- A shaking screen stands on a rectangular base with four levelling feet. This part closes one end of the base and holds two of the feet; the same part must fit the other end.
- Positions are from the middle of the base and from the floor.
- Long side members: upright webs with outer faces at ±272 mm, ending 588 mm from the middle. Their foot flanges, 15 to 19 mm high, reach out to ±316 mm and end at the same line. Their top flanges, 101 to 105 mm high, turn inward and stop 557 mm from the middle; beyond that the webs are only 101 mm high.
- Feet: M10 studs at ±292 mm across and 608 mm along. Each carries up to 650 N, from a 180 kg machine with 40 kg of load at one end.
- Two spring plates, top faces 101 mm high, reach to 584 mm along. Their spring axes lie at ±184 mm across and 504 mm along, with up to 0.8 kN each.
- Wet workshop floor.
- 120 pieces a year.

The feet stand outside the corners of the frame and the springs inside it. I therefore fold 4 mm S235 into a Z, with a 35 mm top flange turned in over the spring plates and a 44 mm foot flange turned out.

The web is 544 mm long and covers the ends of both side members. The foot flange is longer, 632 mm. Its ears reach back round the corners to butt against the side members' foot flanges, so each foot is held from two directions. If the 40 mm seam at an ear took a foot's load alone, it would see 650 x 20 / (40 x 4² / 6) = 122 N/mm², about half the yield.

A notch beside each end of the web lets the fold end cleanly before the ear begins. The ears' outer corners are rounded to 15 mm. Two 12.5 mm holes centre M10 weld nuts for the feet.

The rail is symmetrical, so one part serves both ends. Laser cutting and two simple bends need no tooling.

The part in FreeCAD (millimetres):

```python
"""End rail."""

import FreeCAD as App
import Part
from FreeCAD import Vector

SIDES = (-1, 1)
BASE_SHEET, BASE_BEND = 4, 4
WELD_NUT_HOLE = {8: 10.5, 10: 12.5}
BASE_X = 272
BASE_LENGTH = 1184
BASE_LOW = 15
BASE_TOP = 105
BASE_FLANGE, FOOT_FLANGE, FOOT_CORNER = 35, 44, 15
FOOT_X, FOOT_Y = 292, 608


def prism(points, along):
    """The polygon through the points, extruded."""
    return Part.Face(Part.makePolygon(points + points[:1])).extrude(along)


def rounded(shape, radius, middles):
    """The shape with a fillet on the edges that have these midpoints."""
    edges = [e for e in shape.Edges if any(e.CenterOfMass.isEqual(m, 1e-4) for m in middles)]
    return shape.makeFillet(radius, edges)


def both_halves(corners):
    """Corners of the right half, followed by their mirror image."""
    return corners + [(-x, y) for x, y in corners[::-1]]


web, sole = -BASE_LENGTH / 2, BASE_LOW + BASE_SHEET
edge, ear, relief = web - FOOT_FLANGE, BASE_X + BASE_BEND, web - 2 * BASE_BEND
web_inside, top_inside = web + BASE_SHEET, BASE_TOP - BASE_SHEET

# folded sheet: top flange, web and foot flange
section = [
    (web + BASE_FLANGE, BASE_TOP), (web, BASE_TOP), (web, sole), (edge, sole),
    (edge, BASE_LOW), (web_inside, BASE_LOW), (web_inside, top_inside), (web + BASE_FLANGE, top_inside),
]
rail = prism([Vector(-BASE_X, y, z) for y, z in section], Vector(2 * BASE_X, 0, 0))
rail = rounded(rail, BASE_BEND, [Vector(0, web, sole), Vector(0, web_inside, top_inside)])
rail = rounded(rail, BASE_BEND + BASE_SHEET, [Vector(0, web, BASE_TOP), Vector(0, web_inside, BASE_LOW)])

# ears at both ends of the foot flange
ears = [(BASE_X + FOOT_FLANGE, edge), (BASE_X + FOOT_FLANGE, web_inside), (ear, web_inside), (ear, relief)]
foot = prism([Vector(x, y, BASE_LOW) for x, y in both_halves(ears)], Vector(0, 0, BASE_SHEET))
foot = rounded(foot, FOOT_CORNER, [
    Vector(side * (BASE_X + FOOT_FLANGE), edge, BASE_LOW + BASE_SHEET / 2) for side in SIDES
])
rail = rail.fuse(foot)

for side in SIDES:
    rail = rail.cut(Part.makeCylinder(
        WELD_NUT_HOLE[10] / 2, BASE_SHEET + 2, Vector(side * FOOT_X, -FOOT_Y, BASE_LOW - 1)))

result = rail.removeSplitter()
Part.show(result)
```
